On a camera quadcopter, a pair of small cranks sets the camera's tilt. This bracket on the top deck grips them at any angle when one bolt is tightened.

Datum: midway between its two deck screws, on the deck.

- Deck screws: M3 x 12, 41 mm apart across the aircraft. They pass the 2.5 mm deck into threads 7 mm deep.
- Clamp axis: across the aircraft, 3 mm behind and 11.5 mm above the datum, for an M5 x 20 bolt.
- Two cranks, 3.00 ±0.02 mm thick, with inner faces 3 mm apart and hubs of 7.2 mm radius.
- At one end of travel a heel on each crank must land on a stop 7.6 mm below the axis.
- With the cranks out, standard camera prongs fit instead: 3 mm thick, 7.5 mm radius.
- It must hold 1.1 N m without slip.
- 200 a year, used outdoors.

Three fingers grip two cranks on four faces. With 3,000 N in the bolt, less some 800 N to close the gaps, they hold about 4 x 0.15 x 2,200 x 0.005 = 6.6 N m.

The gaps are 3.1 mm wide, so cranks and prongs go in freely. The middle finger is 3 mm and the outer ones 4.4 mm. The gap floor is 3.9 mm above the deck: it is the heel's stop, and clears a prong by 0.1 mm.

To close the gaps, the outer fingers bend that floor: 800 x 9.55 / (15 x 3.9² / 6) = 200 MPa. A wide gap with a thin crank needs more, which reaches the yield of 6061, so I mill the bracket from 7075-T6.

The left finger is tapped M5, which saves a nut; the other two have 5.2 mm clearance. The foot is 48 x 15 mm and 3.5 mm thick, which leaves 6 mm of each deck screw in its thread.

The model, in CadQuery:

```python
"""Clevis. The origin is on the deck under the clamp axis, 3 mm behind the midpoint of the deck screws; nose toward -x, left toward -y."""

import cadquery as cq

ARM_T, PLATE_T, BAY_H = 8, 2.5, 20
ARM_SCREW_L = 16
ARM_Z = ARM_SCREW_L - PLATE_T - ARM_T  # the aircraft stands on the tips of its arm screws; its levels, down to CLAMP_AT, count from there, and the clevis from the deck
ARM_TOP = ARM_Z + ARM_T
BAY_Z = ARM_TOP + PLATE_T
DECK_Z = BAY_Z + BAY_H
DECK_TOP = DECK_Z + PLATE_T
CHEEK_X = -94.3
POST_Y = 20.5
M3_HOLE = 3.2
M5_HOLE = 5.2
CLAMP_AT = (-91.3, DECK_TOP + 11.5)
FOOT_T, FOOT_W, FOOT_RADIUS = 3.5, 48, 4
FINGER_RADIUS, FINGERS_W, MID_FINGER, GAP_FLOOR = 7.5, 18, 3, 3.9  # standard action camera mount: M5, prongs 3 thick and R7.5
LINK_T = 3
FINGER_GAP = LINK_T + 0.1  # gaps and cranks hold +-0.02 and are masked from the anodising; 800 N of the bolt shut the play, at 200 MPa in the floor of the gaps
CHEEK_POSTS = [(CHEEK_X, side * POST_Y) for side in (-1, 1)]

axis = CLAMP_AT[1] - DECK_TOP
foot = (
    cq.Workplane("XY")
    .box(2 * FINGER_RADIUS, FOOT_W, FOOT_T, centered=(True, True, False))
    .edges("|Z")
    .fillet(FOOT_RADIUS)
)
fingers = (
    cq.Workplane("XZ")
    .moveTo(-FINGER_RADIUS, 0)
    .lineTo(FINGER_RADIUS, 0)
    .lineTo(FINGER_RADIUS, axis)
    .threePointArc((0, axis + FINGER_RADIUS), (-FINGER_RADIUS, axis))
    .close()
    .extrude(FINGERS_W / 2, both=True)
)
gaps = (
    cq.Workplane("XY", origin=(0, 0, GAP_FLOOR))
    .pushPoints([(0, s * (MID_FINGER + FINGER_GAP) / 2) for s in (-1, 1)])
    .box(FOOT_W, FINGER_GAP, FOOT_W, centered=(True, True, False))
)
clevis = (
    foot.union(fingers)
    .cut(gaps)
    .copyWorkplane(cq.Workplane("XZ", origin=(0, FINGERS_W / 2, axis)))
    .circle(2.5)  # M5 in the left finger: 0.9 d long, but in 7075 it is stronger than the bolt
    .cutBlind(FINGERS_W)
    .copyWorkplane(cq.Workplane("XZ", origin=(0, FINGERS_W / 2, axis)))
    .circle(M5_HOLE / 2)
    .cutBlind(FINGERS_W / 2 + MID_FINGER)
    .copyWorkplane(cq.Workplane("XY"))
    .pushPoints([(x - CLAMP_AT[0], y) for x, y in CHEEK_POSTS])
    .circle(M3_HOLE / 2)
    .cutBlind(FOOT_T)
)

result = clevis
```
